- Joins a clear demonstration hand to the box it stands on. 50 a year.
- Datum: centre of the box's flat top; x across, y to the back, z up.
- The box's roof is 1.5 mm thick, with 2.6 mm holes at (±9, ±12) for M2 x 6 screws put in from below.
- Two shells close round the part from front and back. Their inside is an oval 64.6 x 44.6 mm (superellipse, exponent 2.5), centred on (0.5, −1), with 1.7 mm walls.
- Front and back, the shells have windows at x = ±14, 9.6 mm wide, from z = 4.25 to 8.05. The part must hold the shells down by these.
- Bosses inside the shells start at z = 18.8.
- Two 1.4 mm leads enter through a front gap in the shells, 7 mm wide and 6 mm high.
- Worst load: 10 N sideways on a fingertip 195 mm up, with the box held.

The push makes 10 × 195, about 2 N m, which tries to lever the shells off the box. I make an oval tub that fills the wrist with 0.25 mm to spare all round. Four lugs, 9 x 3.5 mm, stand out 1.75 mm into the windows and bear on their sills. A pair about 46 mm from the tipping edge takes 43 N, or 0.7 MPa in shear, so resin is ample.

It is printed in white resin: at 50 a year, a tub with lugs on two sides earns no mould. Floor and wall are 1.5 mm, and the 18 mm height stops short of the shells' bosses. Four 6 mm posts take bonded brass inserts from below, because M2 threads cut in resin would wear. The posts are closed on top, so no screw tip shows inside the hand.

The front has a 7 x 6 mm opening that lines up with the shells' gap for the leads. Above it are a wider notch at the rim and two shallow panels.

CAD program (CadQuery, mm):

```python
"""Wrist plate. A tub that the shells close round; it is screwed to the box. Z = 0 is the foot of the box, 47 below the brief's datum."""

import math
import cadquery as cq

FAR = 60  # reach of a cut that goes right through
SCREW_D = 2
SCREW_SHORT = 6
INSERT_D, INSERT_L = 3, 4  # knurled brass, bonded in wherever a screw goes into printed resin
POST_D = 6
LEAD_IN = 0.3
PRINT_RUN = 0.2
SEAT_PLAY = 0.3
BOX_TOP = 47
WALL = 1.7
WRIST = (-33.5, 34.5, -25, 23, 2.5, -1)
LUG_X, LUG_Z, LUG_W, LUG_H = 14, 53, 9, 3.5  # the wrist plate's lugs, in windows of both shells
GAP_W, GAP_H = 7, 6  # the supply lead's gap at the wrist
PLATE_H, PLATE_WALL, NOTCH_W, NOTCH_H = 18, 1.5, 16, 8
PANEL_X, PANEL_Z, PANEL_DEEP, LUG_DOT = 22, 56, 0.5, 1.6  # sunk panels of its front leave a sill, and a rib on each side of the notch
PLATE_SCREWS = tuple((x, y) for x in (-9, 9) for y in (-12, 12))  # inside the box, a driver gets to them past the cradle of a gas canister
RIB = 1.2


def half_outline(x, half, mid, high, n, way):
    """Points and end tangents of one half of the outline; n is 2 for an ellipse, more for a fuller one."""
    fine = []
    for k in range(401):
        t = k * math.pi / 400
        rise = abs(math.sin(t)) ** (2 / n) if 0 < k < 400 else 0
        across = x + way * half * math.copysign(abs(math.cos(t)) ** (2 / n), math.cos(t))
        fine.append((across, mid + rise * high))
    run = [0]
    for a, b in zip(fine, fine[1:]):
        run.append(run[-1] + math.dist(a, b))
    points = [fine[0]]
    for k in range(1, 12):
        s = run[-1] * k / 12
        i = max(j for j in range(400) if run[j] <= s)
        part = (s - run[i]) / (run[i + 1] - run[i])
        (xa, ya), (xb, yb) = fine[i], fine[i + 1]
        points.append((xa + (xb - xa) * part, ya + (yb - ya) * part))
    points.append(fine[-1])
    pull = math.copysign(run[-1] / 12, high)
    return points, [(0, pull), (0, -pull)]


def wrist_outline(inset, z=BOX_TOP):
    x0, x1, y0, y1, n, mid = WRIST
    x, half = (x0 + x1) / 2, (x1 - x0) / 2 - inset
    outline = cq.Workplane("XY").workplane(offset=z)
    for high, way in ((y1 - inset - mid, 1), (y0 + inset - mid, -1)):
        points, tangents = half_outline(x, half, mid, high, n, way)
        outline = outline.spline(points, tangents=tangents, parameters=list(range(13)), scale=False)
    return outline.close()


def block_between(xs, ys, zs):
    return (
        cq.Workplane("XY")
        .box(abs(xs[1] - xs[0]), abs(ys[1] - ys[0]), abs(zs[1] - zs[0]), centered=False)
        .translate((min(xs), min(ys), min(zs)))
    )


def insert_seat():
    """A seat for the insert and its glue, and room for the screw's tip beyond."""
    d, tip = INSERT_D + PRINT_RUN, SCREW_D + SEAT_PLAY
    profile = [
        (0, 0),
        (d / 2 + LEAD_IN, 0),
        (d / 2, LEAD_IN),
        (d / 2, INSERT_L),
        (tip / 2, INSERT_L),
        (tip / 2, INSERT_L + 2.2),
        (0, INSERT_L + 2.2),
    ]
    return cq.Workplane("XZ").polyline(profile).close().revolve(360, (0, 0, 0), (0, 1, 0))


floor = BOX_TOP + PLATE_WALL

lugs = wrist_outline(0.2).extrude(PLATE_H).intersect(
    cq.Workplane("XZ")
    .pushPoints([(-LUG_X, LUG_Z), (LUG_X, LUG_Z)])
    .rect(LUG_W, LUG_H)
    .extrude(FAR, both=True)
)

plate = wrist_outline(WALL + 0.25).extrude(PLATE_H)
panel_back = wrist_outline(WALL + 0.25 + PANEL_DEEP).extrude(PLATE_H)
for side in (1, -1):
    panel = block_between(
        (side * (NOTCH_W / 2 + RIB), side * PANEL_X), (-FAR, 0), (PANEL_Z, BOX_TOP + PLATE_H)
    )
    plate = plate.cut(panel.cut(panel_back))
plate = plate.union(lugs)

dots = (
    cq.Workplane("XZ")
    .workplane(offset=-(WRIST[2] + WALL))
    .pushPoints([(side * (LUG_X - LUG_W / 4), LUG_Z) for side in (1, -1)])
    .circle(LUG_DOT / 2)
    .extrude(FAR)
)
plate = plate.cut(dots)
plate = plate.cut(wrist_outline(WALL + 0.25 + PLATE_WALL, floor).extrude(PLATE_H))

posts = (
    cq.Workplane("XY")
    .workplane(offset=floor)
    .pushPoints(PLATE_SCREWS)
    .circle(POST_D / 2)
    .extrude(SCREW_SHORT)
)
plate = plate.union(posts)
for x, y in PLATE_SCREWS:
    plate = plate.cut(insert_seat().translate((x, y, BOX_TOP)))

plate = plate.cut(block_between((-GAP_W / 2, GAP_W / 2), (-FAR, -15), (0, BOX_TOP + GAP_H)))
plate = plate.cut(
    block_between((-NOTCH_W / 2, NOTCH_W / 2), (-FAR, -15), (BOX_TOP + PLATE_H - NOTCH_H, 2 * FAR))
)

result = plate
```
